Guests see this door first: it closes the upper compartment of a hotel robot and slides 290 mm straight down to open.

Heights are from the lower edge of the compartment's mouth, depths from the robot's front face.

- Mouth: 320 wide, 300 high.
- Body outline: 400 wide, corners of 72 mm radius. Side panels begin at depth 71.5.
- Cap above: its edge is at 314 in front and steps down to 292 between depths 18 and 42.
- A ledge lies at -357; the open door must stay above it.
- A second door slides behind, its face 13 mm inside the outline. No finger may enter between the two at the lower edge.
- Carriers: M3 screws from behind at x ±100 and ±118, heights -3 and 257, seat at depth 7.
- Forces: 65 N from the drive, 141 N from a hand.
- Wiped with household cleaner.
- Yearly need: 2,000.

A glossy curved panel with fixing points on its back suits injection moulding, and 2,000 a year carries the mould. I use ABS with a 3 mm wall that follows the body's outline round both corners and stops 2 mm short of the side panels.

The height is set by the travel. The lower edge sits at -66, so 290 mm further down it still clears the ledge by 1 mm. The top stands at 313 and steps down at the corners with the cap. Open, it leaves 277 of the mouth's 300 mm.

Along the bottom a lip turns inward and ends 3 mm from the second door, too narrow for a finger.

Eight bosses reach back to depth 7 and hold brass M3 inserts, since the screws may be undone in service. Even 141 N is only 18 N each if shared evenly. A grid of ribs, 3 mm deep, stiffens the flat front. They are 1.8 mm thick at the root, 60% of the wall, to keep sink marks off the gloss. Straight sides would drag in the mould, so they have 0.6° of draft a side, which leaves 1.74 mm at their tips.

CAD program (CadQuery, mm):

```python
"""Upper door, drawn where it stands when closed. The origin is on the floor, under the middle of the robot's drive axle, with z up.
The lower edge of the compartment's mouth is at z = 640; the robot's front face is at y = -245, and depth runs toward +y."""

import math
import cadquery as cq

WIDTH, DEPTH, CORNER = 400, 490, 72
CY = DEPTH / 2 - CORNER
FACE_Y = DEPTH / 2
WALL = 3
ROOT_R = WALL / 2  # in the corners where two walls of a moulding meet
DRAFT = 0.6
SEAM = 0.5
SIDES = (1, -1)
WAIST_Z = 276
SEAM_Z, BROW_Z, BRIM_Z = 932, 954, 975
BROW_Y, BROW_R = (-227, -203), (20, 10)  # the cap's edge steps down round the front corners in an S
DOOR_GAP = 2  # between a door's wing and the side shell
SIDE_EDGE_Y = CY + SEAM
DOOR_EDGE_Y = SIDE_EDGE_Y + DOOR_GAP
RIB_T = 1.8
INSET = {"upper": 0, "lower": 13}
DOOR_Z = (574, BROW_Z - 1)
FINGER_GAP = 3  # between the upper door's return lip and the lower door
CARRIER_H = 290
CARRIER_ARM = 30
CARRIER_OFF = 7
CARRIER_Z = 622
DOOR_SCREW_X = (100, 118)


def tan(degrees):
    return math.tan(math.radians(degrees))


def tower(inset, z0, z1):
    """The tower's outline, drawn in by inset, from z0 to z1."""
    return (
        cq.Workplane("XY", origin=(0, 0, z0))
        .rect(WIDTH - 2 * inset, DEPTH - 2 * inset)
        .extrude(z1 - z0)
        .edges("|Z")
        .fillet(CORNER - inset)
    )


def side_cut(*points):
    """A body right across the robot, with these (y, z) as its side view; a third number rounds that corner."""
    body = (
        cq.Workplane("YZ", origin=(-WIDTH * 0.6, 0, 0))
        .polyline([point[:2] for point in points])
        .close()
        .extrude(WIDTH * 1.2)
    )
    for y, z, r in [point for point in points if point[2:]]:
        body = body.edges(cq.selectors.NearestToPointSelector((0, y, z))).fillet(r)
    return body


(z0, z1), inset = DOOR_Z, INSET["upper"]
y = inset - FACE_Y
fall = (CORNER - inset) * tan(DRAFT)  # the draft of the panel's top and bottom edge, from its face to its wing

# a wall that follows the tower's outline, cut to a side view
panel = (
    tower(inset, WAIST_Z, BRIM_Z)
    .cut(tower(inset + WALL, WAIST_Z, BRIM_Z))
    .intersect(
        side_cut(
            (y - 1, z0),
            (-DOOR_EDGE_Y, z0 + fall),
            (-DOOR_EDGE_Y, SEAM_Z - 1.3),
            (BROW_Y[1] - 0.5, SEAM_Z - 1, BROW_R[1]),
            (BROW_Y[0] - 0.5, z1 - 0.2, BROW_R[0]),
            (y - 1, z1),
        )
    )
)

# return lip, rounded where it meets the inside of the wall
lip = side_cut(
    (y - 1, z0),
    (-DOOR_EDGE_Y, z0 + fall),
    (-DOOR_EDGE_Y, z0 + WALL - fall),
    (y - 1, z0 + WALL),
)
panel = panel.union(
    tower(inset + 1, z0, z1)
    .cut(tower(INSET["lower"] - FINGER_GAP, z0, z1))
    .intersect(lip)
)


def in_lip_corner(edge):
    box = edge.BoundingBox()
    return (
        edge.Length() > CORNER
        and box.ymin < y + WALL + 1
        and box.zmin > z0 + WALL - 1
        and box.zmax < z0 + WALL + 0.5
    )


panel = panel.edges().filter(in_lip_corner).fillet(ROOT_R)

# drafted screw bosses
arms_z = [CARRIER_Z + CARRIER_ARM / 2, CARRIER_Z + CARRIER_H - CARRIER_ARM / 2]
screws = [(s * x, z) for x in DOOR_SCREW_X for z in arms_z for s in SIDES]
length = CARRIER_OFF - WALL + 0.5
boss = cq.Solid.makeCone(4, 4 + length * tan(DRAFT), length)
seats = cq.Workplane("XZ", origin=(0, y + CARRIER_OFF, 0)).pushPoints(screws)
panel = panel.union(seats.eachpoint(lambda loc: boss.moved(loc), useLocalCoordinates=True))
panel = panel.cut(seats.circle(2).extrude(5))  # heat-set insert M3

inside = cq.Workplane("ZX", origin=(0, y + WALL, (z0 + z1) / 2))
panel = panel.union(  # stiffening ribs across the door
    inside.rarray((z1 - z0 - 40) / 3, 1, 4, 1).rect(RIB_T, 170).extrude(WALL, taper=DRAFT)
)
panel = panel.union(  # and the two upright ones
    inside.rarray(1, 168.2, 1, 2).rect(z1 - z0 - 40, RIB_T).extrude(WALL, taper=DRAFT)
)

result = panel
```
